Where a robot's cable bundle, 30 mm across, leaves a 64 mm port in the turret's flat iron wall and bends forward into the shoulder cover, it needs a guard against knocks and machine doors. From the port's centre on the wall, with x to the rear, z up and distances outward from the wall: a 6 mm thick rubber plate round the port covers x -69 to 47 and z -66 to 54; the shoulder cover's open side stands at x -74, reaches 217 mm out and runs from z -66 to 105; the bundle's centre line is 82 mm out at x -12 and 144 mm out at x -54; another lid begins at x -24 above z 74; the wall's flat face ends at x 98, or at x 54 below z -28; and the deck below lies at z -77 or lower. It is removed for cable work, and 300 are needed a year.

Only the outside, the top and the rear need closing: the front opens into the shoulder cover, and the open bottom stays at least 11 mm clear of the deck. So I fold a three-sided hood from 1.9 mm DC01 sheet, cut by laser, bent, welded at the one seam between top and rear, and powder-coated. At 300 a year no press tool is justified.

The outer face slants. It stands 210 mm from the wall at the front, just inside the cover's depth, and about 137 mm at the rear, where the bundle is still close to the wall. That follows the cable's bend and saves a deep box.

Two tabs lie on the wall, each with two 4.5 mm holes for M4 screws. The upper one is about 41 mm wide and stops at x -30, 6 mm short of the neighbouring lid. The rear one ends at x 96, still on the wall's face. All four screws can be reached from outside.

The model, in OpenSCAD:

```openscad
// Duct, drawn in the robot's coordinates: x to the rear, z up and outward from the wall along -y. The port's centre on the wall lies at (142, -136, 424).

$fn = 96;
eps = 0.01;

CLEARANCE = 4.5;  // for M4

BOX_LEFT = -136;
COVER_T = 1.9;
DUCT_TOP = 489;
COVER_BOTTOM = 358;
DUCT_SCREWS = [[80, 503], [102, 503], [230, 462], [230, 410]];  // x, z

// The face's ends and the wall, on the sheet's middle surface
wall = BOX_LEFT - COVER_T / 2;
x0 = 70;
y0 = -345;
x1 = 218;
y1 = -272;

// Flanges on the wall
top_flange_end = 113;
top_flange_top = 511;
side_flange_bottom = 398;
side_flange_top = 474;
side_flange_end = 238;

bend_radius = COVER_T;               // inside a bend
middle_radius = bend_radius + COVER_T / 2;
bend_steps = $fn / 4;
seam = COVER_T / 2 + 0.2;            // seams stay open by a weld's gap
relief = 2 * COVER_T;                // beyond the ends of a flange

slope = atan2(y1 - y0, x1 - x0);
face_length = norm([x1 - x0, y1 - y0]);
setback = middle_radius;             // of a square bend
corner_angle = 90 - slope;
corner_setback = middle_radius * tan(corner_angle / 2);
face_end = face_length - corner_setback;
face_top = DUCT_TOP - setback;
side_bottom = COVER_BOTTOM + seam;
top_bend_start = (seam + setback * sin(slope)) / cos(slope);

// Points [onward, inward] of a bend, at height h over the middle surface; the last one reaches eps into the next panel.
function curve(angle, h) = let (r = middle_radius - h) concat(
    [for (i = [1:bend_steps]) let (a = i * angle / bend_steps) [r * sin(a), middle_radius - r * cos(a)]],
    [[r * sin(angle) + eps * cos(angle), middle_radius - r * cos(angle) + eps * sin(angle)]]
);

function reversed(list) = [for (i = [len(list) - 1:-1:0]) list[i]];

// Sheet that arrives along +x at the origin and turns square towards +y; its width runs along z.
module bend(width) {
    h = COVER_T / 2;
    linear_extrude(width)
        polygon(concat(
            [[-eps, -h], [0, -h]], curve(90, -h),
            reversed(curve(90, h)), [[0, h], [-eps, h]]
        ));
}

// The edge of the face with its two bends, once around, at height h over the middle surface
function face_outline(h) = let (corner = curve(corner_angle, h), over = curve(90, h)) concat(
    [[0, h, COVER_BOTTOM], [face_end, h, COVER_BOTTOM], [face_end, h, side_bottom]],
    [for (p = corner) [face_end + p[0], p[1], side_bottom]],
    [for (p = reversed(corner)) [face_end + p[0], p[1], face_top]],
    [[face_end, h, face_top]],
    [for (p = over) [face_end, p[1], face_top + p[0]]],
    [for (p = reversed(over)) [top_bend_start, p[1], face_top + p[0]]],
    [[top_bend_start, h, face_top], [0, h, face_top]]
);

module face() {
    m = bend_steps + 1;
    n = 4 * m + 6;
    corner = 2 * m + 3;  // where the two bends meet
    skin = concat(
        [[0, 1, 2], [0, 2, corner], [0, corner, n - 2], [0, n - 2, n - 1]],
        [for (i = [0:m - 1]) [2 + i, 3 + i, corner - i - 1, corner - i]],
        [for (i = [0:m - 1]) [corner + i, corner + i + 1, n - 3 - i, n - 2 - i]]
    );
    translate([x0, y0, 0])
        rotate(slope)
            polyhedron(
                points = concat(face_outline(-COVER_T / 2), face_outline(COVER_T / 2)),
                faces = concat(
                    [for (f = skin) reversed(f)],
                    [for (f = skin) [for (k = f) k + n]],
                    [for (k = [0:n - 1]) let (next = (k + 1) % n) [k, next, next + n, k + n]]
                )
            );
}

module top_skirt() {
    function front(x) = y0 + (x - x0) * tan(slope) + setback / cos(slope);
    translate([0, 0, DUCT_TOP - COVER_T / 2])
        linear_extrude(COVER_T)
            polygon([
                [x0 + seam, front(x0 + seam)],
                [x1 - seam, front(x1 - seam)],
                [x1 - seam, wall],
                [top_flange_end + relief, wall],
                [top_flange_end + relief, wall - setback],
                [x0 + seam, wall - setback]
            ]);
}

module side_skirt() {
    front = y1 + corner_setback;
    translate([x1 - COVER_T / 2, 0, 0])
        rotate([90, 0, 90])
            linear_extrude(COVER_T)
                polygon([
                    [front, side_bottom],
                    [wall, side_bottom],
                    [wall, side_flange_bottom - relief],
                    [wall - setback, side_flange_bottom - relief],
                    [wall - setback, side_flange_top + relief],
                    [wall, side_flange_top + relief],
                    [wall, DUCT_TOP - seam],
                    [front, DUCT_TOP - seam]
                ]);
}

module top_flange() {
    width = top_flange_end - x0 - 2 * seam;
    translate([x0 + seam, wall - COVER_T / 2, DUCT_TOP + setback])
        cube([width, COVER_T, top_flange_top - DUCT_TOP - setback]);
    translate([x0 + seam, wall - setback, DUCT_TOP])
        rotate([90, 0, 90])
            bend(width);
}

module side_flange() {
    width = side_flange_top - side_flange_bottom - 2 * seam;
    translate([x1 + setback, wall - COVER_T / 2, side_flange_bottom + seam])
        cube([side_flange_end - x1 - setback, COVER_T, width]);
    translate([x1, wall - setback, side_flange_bottom + seam])
        mirror([1, -1, 0])
            bend(width);
}

// Leads the harness from the motor box into the shoulder cover.
difference() {
    union() {
        face();
        top_skirt();
        side_skirt();
        top_flange();
        side_flange();
    }
    for (p = DUCT_SCREWS)
        translate([p[0], BOX_LEFT + eps, p[1]])
            rotate([90, 0, 0])
                cylinder(d = CLEARANCE, h = COVER_T + 2 * eps);
}
```
